The ring turns with a conveyor shaft and clamps to it. Distances run from the ball plane, forward positive.

- Shaft: 25 mm g6, reversing, up to 1,000 rpm.
- Balls: nine of 7.938 mm on a 39 mm circle, with 0.02 mm total radial clearance shared equally with the outer ring.
- Seal lips run on a 34 mm diameter, from 6.4 to 7.0 mm on both sides.
- Nothing may pass 8 mm to the rear or 24 mm to the front.
- Clamping uses bought cup point screws, M6 x 0.75 x 6, at 4 N m. Their 3 mm key comes in radially past a housing edge 11.3 mm forward at radius 29.5. The bearing may be tilted 2 degrees toward that edge.
- The grip must hold 1 kN along the shaft; the balls carry 5 kN at standstill.
- 30,000 rings a year, in wet food plants.

Balls and water together point to 440C stainless, turned from a forging, tapped while soft, then hardened and ground.

The ring is 27 mm long, from 7.5 mm behind the ball plane to 19.5 mm ahead. The long front end carries two screws at 14.5 mm. There the key clears the housing edge by about 1.5 mm, or 0.5 mm when tilted.

The screws stand 120 degrees apart and push the shaft against the far side of the bore. Each gives 4/(0.2 x 0.006) = 3.3 kN, and so does the reaction. At a friction of 0.15 that holds about 1.5 kN. The 4.5 mm wall gives six pitches of thread.

The raceway has a radius of 4.15 mm and leaves 3 mm of steel over the bore. The rear outer chamfer is only 0.3 mm, so the land runs to 7.2 mm and the seal lip stays on it.

The model, in build123d:

```python
"""Inner ring."""

from build123d import *

BORE, BORE_CHAMFER = 25, 1  # +0.018/0, for a 25 g6 shaft
INNER_D, INNER_CHAMFER = 34, 0.5
REAR_CHAMFER = 0.3  # small, so that the rear lip stays on the land
OUTER_W, INNER_W = 15, 27
FACE = OUTER_W / 2  # from the ball plane to the outer ring's faces
NOSE = INNER_W - FACE  # from the ball plane to the inner ring's front
BALL_D = 7.938
PITCH_D = 39
RACE_R, CLEARANCE = 4.15, 0.02  # raceway radius and radial clearance
RACE_OFFSET = RACE_R - BALL_D / 2 - CLEARANCE / 4  # of each raceway's centre from the pitch circle
SCREW_D = 6
SCREW_ANGLES = (105, -15)
SCREW_Z = NOSE - 5


def radial_plane(angle, radius, z):
    """On the axis of a radial hole in a ring, facing outward."""
    outward = Vector(1, 0, 0).rotate(Axis.Z, angle)
    return Plane(outward * radius + (0, 0, z), x_dir=(0, 0, 1), z_dir=outward)


with BuildPart() as ring:
    with BuildSketch(Plane.XZ) as section:
        with Locations((BORE / 2, -FACE)):
            Rectangle((INNER_D - BORE) / 2, INNER_W, align=Align.MIN)
        rear, front = section.vertices().group_by(Axis.X)[-1].sort_by(Axis.Y)
        chamfer(front, INNER_CHAMFER)
        chamfer(rear, REAR_CHAMFER)
        chamfer(section.vertices().group_by(Axis.X)[0], BORE_CHAMFER)
        with Locations((PITCH_D / 2 + RACE_OFFSET, 0)):
            Circle(RACE_R, mode=Mode.SUBTRACT)
    revolve(axis=Axis.Z)
    with Locations(*[radial_plane(angle, INNER_D / 2, SCREW_Z) for angle in SCREW_ANGLES]):
        Hole(SCREW_D / 2, INNER_D - BORE)

result = ring.part
```
